Between a transformer's coil and each outer leg of its earthed core goes an insulating liner, which also guards the coil's thin outer tape against the core's punched edges. Measured from the core's centreline, the coil and the flanges of its bobbin end at 27.5 mm and the leg begins at 28.0 mm; the core window is 42 mm high and 43 mm deep, and the bobbin in it is 41.5 mm high and 71 mm deep. Coil and liners are lowered together into the open window before a yoke closes its top, the coil reaches 120 °C, and at two per transformer 40,000 liners are needed a year.

There is 0.5 mm between coil and leg, and the same height to spare over the bobbin. A 0.2 mm film leaves 0.3 mm in both places. Polyester film stands the 120 °C and is cheap to die-cut; it comes self-adhesive and is folded hot into an L.

- **Fold:** 5 mm wide, stuck under the bobbin's flange. It holds the liner while the coil is lowered, and its rounded bend enters the window first, so the core's edge cannot catch the film and peel it back.
- **Height:** 41.8 mm, which stops 0.2 mm below the yoke. A taller film could be trapped in the core's joint and hold it open.
- **Length:** 60 mm, so the film runs (60 - 43) / 2 = 8.5 mm past the core at each end and covers the punched edges.

The free corners have 0.5 mm radii. The shape is symmetrical end to end, so one liner serves both windows.

CAD program (CadQuery, mm):

```python
"""Window liner. x = 0 is its face towards the leg, 27.9 mm from the core's centreline; z = 0 is the floor of the core window."""

import cadquery as cq

LINER_T, LINER_L, LINER_H, LINER_R = 0.2, 60, 41.8, 0.5
LINER_FOLD = 5

# the fold sticks under the bobbin and leads into the window
liner = (
    cq.Workplane("XZ")
    .moveTo(0, LINER_H)
    .lineTo(-LINER_T, LINER_H)
    .lineTo(-LINER_T, 2 * LINER_T)
    .tangentArcPoint((-2 * LINER_T, LINER_T), relative=False)
    .lineTo(-LINER_FOLD, LINER_T)
    .lineTo(-LINER_FOLD, 0)
    .lineTo(-2 * LINER_T, 0)
    .tangentArcPoint((0, 2 * LINER_T), relative=False)
    .close()
    .extrude(LINER_L / 2, both=True)
    .edges("(|X and >Z) or (|Z and <X)")
    .fillet(LINER_R)
)

result = liner
```
